- Two of these lie one above the other at each break of a 690 V, 100 A pole. They draw the arc away from the contact tips and divide it.
- Datum: the pole's middle, and the front face of the fixed contact's pad.
- The live bridge's end, between 10.8 and 12.5 mm from the middle, narrows from 6.8 to 5.8 mm. It moves past the plates: its underside is 2 mm above the pad when closed and 6.3 mm when open. Under it, 9.5 mm from the middle, sits a contact tip 5 mm across and 1 mm thick, with a 0.3 mm chamfer.
- The open pole needs 4.3 mm of air in all at each break.
- Holder: two cheeks, 1.2 mm thick and 6.6 mm apart, start 15 mm from the middle. Their slots begin 1.4 and 3.7 mm above the pad, are 1 mm high and end at 16.7 mm. A wall follows at 17.8 mm. Behind it, at 19 mm, stands the fixed contact's live leg, 9.2 mm wide; the holder is 9 mm wide.
- Toward the middle, two baffles end at 10.65 mm and leave 10.1 mm between them.
- Indoors, with hot gas at each switching. Quantity: 720,000 a year.

Steel is magnetic, so it pulls the arc's current toward itself. That is why these are steel plates, blanked flat from strip; at 720,000 a year a press is the cheapest way.

Two horns, 2.7 mm long, reach round the bridge's end, so the arc is drawn outward off the tips. The notch between them narrows from 8.8 to 7.2 mm and keeps about 1 mm from the moving bridge.

With the pole open, two 0.9 mm plates leave 6.3 − 1.8 = 4.5 mm of air between pad and bridge, in three gaps of 1.4, 1.4 and 1.7 mm. Plates thicker than 1 mm would eat into the 4.3 mm that is asked for.

There is a shorter way, though, from the edges of the contact's leg over the upper plate, which is 1.8 mm from the open bridge's tip. Shoulders that filled the slots would stand 19 − 16.7 = 2.3 mm from the leg: 4.1 mm in all, 0.2 mm short. So the shoulders stop at 16.4 mm from the middle, which gives 2.6 + 1.8 = 4.4 mm. The tongue reaches back to 17.7 mm, so that the holder's wall keeps the plate from sliding toward the leg.

The plate reaches 1.4 mm into the holder's slots. These are 1 mm high, so 1 mm strip would have no play there, and zinc adds about 0.01 mm. The plate is blanked from 0.9 mm strip instead, so that it goes in. Loose by 0.1 mm it could tip, though: its horns, which reach 4.2 mm out of the slots, would rise 4.2 × 0.1 / 1.4 = 0.3 mm and come within 1.6 mm of the open bridge. With the 2.6 mm to the leg that is only 4.2 mm of air. So the press also raises a pip, 0.15 mm high, on the front face at each side, where the plate sits in its slot. At 0.9 + 0.15 = 1.05 mm the pips bite 0.05 mm into the plastic and keep the plate flat against the slot's rear. Turned over, the plate sits 0.1 mm further forward and still leaves 2.6 + 1.75 = 4.35 mm to the leg's edges, so it may go in either way up. A tongue 6.4 mm wide fits between the cheeks and centres it. At 11.2 mm the plate is about 0.5 mm wider at each side than the opening between the baffles, so it cannot slide back out, and needs no fastening. Corners are rounded to 0.2 mm, and zinc keeps off rust.

The part in FreeCAD (millimetres).

```python
"""Splitter plate.

x and y count from the pole's middle, z from the plate's own rear face, 1.4 or 3.7 mm in front of the pad.
"""

import FreeCAD as App
import Part
from FreeCAD import Vector

WEB = 1.2
PLAY = 0.2
STRIP_W = 9.2
BRIDGE_L = 25
BRIDGE_END = 5.8
SPLITTER_W = 11.2
SPLITTER_T = 0.9  # goes into 1 mm slots
SPLITTER_R = 0.2
SPLITTER_SPAN = (10.8, 16.4)  # the shoulders keep away from the contact's live leg
TONGUE_END = 17.7  # meets the holder's wall
ARC_GAP = 1
PIP_D = 1
PIP_H = 0.15
PIP_X = 3.9
PIP_Y = 15.6


def mirrored(*points):
    """A whole outline from its right half."""
    return [*points, *((-x, *rest) for x, *rest in points[::-1])]


def splitter_outline():
    """Two horns round the bridge's end draw the arc in; a tongue lies between the holder's cheeks."""
    (tip, back), notch, tongue = SPLITTER_SPAN, BRIDGE_L / 2 + ARC_GAP, STRIP_W / 2 - WEB - PLAY
    return mirrored((BRIDGE_END / 2 + 0.7, notch), (BRIDGE_END / 2 + 1.5, tip), (SPLITTER_W / 2, tip), (SPLITTER_W / 2, back),
                    (tongue, back), (tongue, TONGUE_END))


points = [Vector(x, y, 0) for x, y in splitter_outline()]
plate = Part.Face(Part.makePolygon(points + points[:1])).extrude(Vector(0, 0, SPLITTER_T))
upright = [e for e in plate.Edges if abs(e.CenterOfMass.z - SPLITTER_T / 2) < 1e-6]
plate = plate.makeFillet(SPLITTER_R, upright)
for x in (-PIP_X, PIP_X):  # pips that wedge the plate in its slots, each pressed up from a pit behind it
    pit, pip = (Part.makeCone(PIP_D / 2, PIP_D / 2 - PIP_H, PIP_H, Vector(x, PIP_Y, z)) for z in (0, SPLITTER_T))
    plate = plate.cut(pit).fuse(pip)

result = plate
Part.show(result)
```
